The fixed end of a switch's drive spring needs a swivelling block. It takes the spring's thrust, and lets a 13.9 mm guide rod slide through it by 66 mm while the rod swings 12° to either side.

The block pivots between two steel plates, each 5 mm thick with a 12.2 mm hole, whose inner faces are 50 mm apart. The rod crosses the pivot axis at right angles, midway between the plates. The spring's seat has a flange 45 mm in diameter, which bears on the block round the rod.

Thrust peaks at 1.73 kN along the rod. To either side of the rod, the supporting bracket's legs leave 32 mm from the pivot axis.

It is sheltered inside an outdoor cabinet, where it may stand still for years and must then move freely. We build 600 a year.

The spring's seat needs a flat face and the plates need round journals. A length of 28 mm square C45 bar gives the first as it comes, so only the ends are turned.

The body is 49.4 mm long, which leaves 0.6 mm of play between the plates. Its shoulders keep it captive, so it needs no clips. The 12 mm journals end flush with the plates' outer faces, at 60 mm overall.

Each journal takes half the thrust, 865 N. On 12 x 5 mm of plate that is 14 MPa. The force acts only 2.8 mm from the shoulder, so bending there is 865 x 2.8 / 170 = 14 MPa as well.

A 14 mm bore is reamed through the middle. It guides the rod over 28 mm, two diameters, so the rod slides without cocking. The square's corners swing at 20 mm radius, well inside the 32 mm available. Zinc plating protects it from damp.

CAD program (CadQuery, mm):

```python
"""Trunnion."""

import cadquery as cq

BAY_X = 395
FRAME_HALF = 375
CHEEK_T = 5
TRUNNION_PIN = 12
CHEEK_X = BAY_X + FRAME_HALF + CHEEK_T
CRANK_X = 800
TRUNNION_W = 28

GUIDE_ROD = 14
TRUNNION_HALF = CRANK_X - CHEEK_X
TRUNNION_SHOULDER = TRUNNION_HALF - 0.3

pin = cq.Workplane("XY").circle(TRUNNION_PIN / 2).extrude(TRUNNION_HALF + CHEEK_T, both=True)
rod_hole = cq.Workplane("YZ").circle(GUIDE_ROD / 2).extrude(TRUNNION_W, both=True)

result = (
    cq.Workplane("XY")
    .box(TRUNNION_W, TRUNNION_W, 2 * TRUNNION_SHOULDER)
    .union(pin)
    .cut(rod_hole)
)
```
